Users fold a walking frame by pressing this release on its crossbar. The crossbar is a 22 mm tube with a 19 mm tube sliding out of its mouth, which is the datum. On top, 42 mm from the mouth, a domed 8 mm lock button stands 2.3 mm proud; it has to be pushed in about 3.4 mm, until only the tip of its dome is left in the tube's hole, against up to 16 N, and must come back out unhindered. A 5 mm hole in the underside, 6 mm from the mouth, is there to hold the release in place. The release should also guide the sliding tube at the mouth. A palm may need 40 N at most, and careless hands must not tear the moving part off. 50,000 a year, for damp rooms.

One moulding can be clip, guide, lever and return spring if the plastic bends well and often, so I choose acetal. A collar grips the last 14 mm of the tube, and a barb in the underside hole keeps it from turning or sliding off. Its nose reaches 3 mm past the mouth and guides the 19 mm tube in a 19.4 mm bore.

From the collar an 11 mm wide tongue, about 2 mm thick, runs 40 mm to the button. There a round nub waits 0.2 mm above the dome. The tongue ends in a hoop round the tube, and the top of the hoop is the pad. Pressed, it lands on the tube, which limits the bend; the tongue then strains about 1 %, to be tested. The hoop passes 0.6 mm under the tube, so the tongue can't be lifted away.

The tongue bends as if about a point 23 mm before the button, so the pad needs 16 × 23 / 26.5 = 14 N, plus the tongue's own stiffness: about 19 N in all.

The model, in CadQuery:

```python
"""Release. A collar on the outer tube's mouth. Its tongue ends in a hoop, whose top is the pad: a palm presses it down onto the tube,
and the nub under it pushes the lock button in. The hoop's bottom keeps the tongue from being torn up."""

from math import radians, sqrt, tan
import cadquery as cq

SIDES = (-1, 1)
WALL = 1.2                              # all aluminium tube
LIP = 3
OUTER_D = 22
INNER_D = 19
MOUTH = -42
NOSE, ROOT, WINDOW, HOOP_L = MOUTH - LIP, -40, -11, 7      # release collar, from the lock button
TONGUE_W, TONGUE_RISE, HOOP_RISE = 11, 3.5, 4.6
SLIT = 1.2
KNEE = -23
NUB_R = 4
BUTTON_H = 6.7
STRIP_W = 10
PRESS = 0.1
CLEAR = 0.4
RELEASE_LAND = 14
SNAP_AT = 6
BARB_W, BARB_H, BARB_RAMP = 3.2, 0.6, 20
BARB_FACE = BARB_W / 2 - SNAP_AT


def strip_seat(tube_d):
    """How far from the axis a spring's edges meet the bore."""
    return sqrt((tube_d / 2 - WALL) ** 2 - (STRIP_W / 2) ** 2)


def under_tongue(x):
    return x, OUTER_D / 2 + 1 + SLIT + (x - ROOT) * tan(radians(TONGUE_RISE))


NUB_AT = strip_seat(INNER_D) + BUTTON_H + 0.2      # just clear of the lock button
TONGUE = cq.Location((KNEE, 0, under_tongue(KNEE)[1]), (0, 1, 0), -TONGUE_RISE)


def release_core():
    """The hollows of the release: the nose, which guides the inner tube and is notched down to the barb; the seat and the hoop's opening."""
    r = OUTER_D / 2
    guide_r, seat_r, skirt_r = (INNER_D + CLEAR) / 2, (OUTER_D - PRESS) / 2, (OUTER_D + CLEAR) / 2
    skirt = MOUTH + RELEASE_LAND      # the skirt clears the tube
    bore = (
        cq.Workplane("XZ")
        .polyline([
            (NOSE, 0), (NOSE, guide_r + LIP * tan(radians(1))), (MOUTH, guide_r),
            (MOUTH, seat_r), (skirt, seat_r),
            (skirt, skirt_r), (HOOP_L, skirt_r + (HOOP_L - skirt) * tan(radians(0.6))), (HOOP_L, 0),
        ])
        .close()
        .revolve(360, (0, 0, 0), (1, 0, 0))
    )

    rise, width = HOOP_RISE - 0.5, OUTER_D + 1.2
    flare = 2 * (HOOP_L + 0.5) * tan(radians(1))
    opening = (
        cq.Workplane("YZ", origin=(-0.5, 0, rise / 2))
        .slot2D(rise + width, width, 90)
        .workplane(offset=HOOP_L + 0.5)
        .slot2D(rise + width + flare, width + flare, 90)
        .loft(ruled=True)
    )

    barb = (
        cq.Workplane("XZ")
        .polyline([
            (MOUTH - BARB_FACE, -r - BARB_H / 2),
            (MOUTH - BARB_FACE, -r + BARB_H),
            (MOUTH - BARB_FACE + 1, -r + BARB_H),
            (MOUTH - BARB_FACE + 1 + 1.5 * BARB_H / tan(radians(BARB_RAMP)), -r - BARB_H / 2),
        ])
        .close()
        .extrude(BARB_W / 2, both=True)
    )

    length = LIP - BARB_FACE
    flare = 2 * length * tan(radians(1))
    notch = (
        cq.Workplane("YZ", origin=(NOSE, 0, 2 - r - 0.1))
        .rect(BARB_W + flare, 4 + flare)
        .workplane(offset=length)
        .rect(BARB_W, 4)
        .loft(ruled=True)
    )
    return bore.union(opening).cut(barb).union(notch)


r = OUTER_D / 2
sections = []
for x, wall, rise in ((NOSE, 1.4, 0.2), (ROOT, 1.7, 2.3), (WINDOW, 2.3, 4), (0, 2.3, HOOP_RISE + 0.5), (HOOP_L, 2.3, HOOP_RISE)):
    width = OUTER_D + 2 * wall
    sections.append(cq.Workplane("YZ", origin=(x, 0, rise / 2)).slot2D(rise + width, width, 90).val())
release = cq.Workplane(obj=cq.Solid.makeLoft(sections, True))

# window, and the slit that frees the tongue
outline = cq.Wire.makePolygon(
    [cq.Vector(x, 0, z) for x, z in (
        (WINDOW, -2 * r), (0, -2 * r), under_tongue(0), under_tongue(ROOT), (ROOT, r + 1), (WINDOW, r + 1.3))],
    close=True,
)
flared = outline.offset2D(2 * r * tan(radians(1)), "intersection")[0]
for s in SIDES:
    window = cq.Solid.makeLoft([outline, flared.moved(cq.Location((0, s * 2 * r, 0)))], True)
    release = release.cut(cq.Workplane(obj=window))

# lands on the tongue's edges
lands = (
    cq.Workplane(cq.Plane(TONGUE))
    .workplane(offset=-SLIT / 2)
    .pushPoints([(ROOT - KNEE + (-ROOT - 0.5) / 2, s * (TONGUE_W + r) / 2) for s in SIDES])
    .rect(-ROOT - 0.5, r)
    .extrude(r)
)
release = release.cut(lands).cut(release_core())

# nub
nub = cq.Workplane("XY", origin=(0, 0, NUB_AT + NUB_R)).sphere(NUB_R, angle1=-90, angle2=-10)
release = release.union(nub)

result = release
```
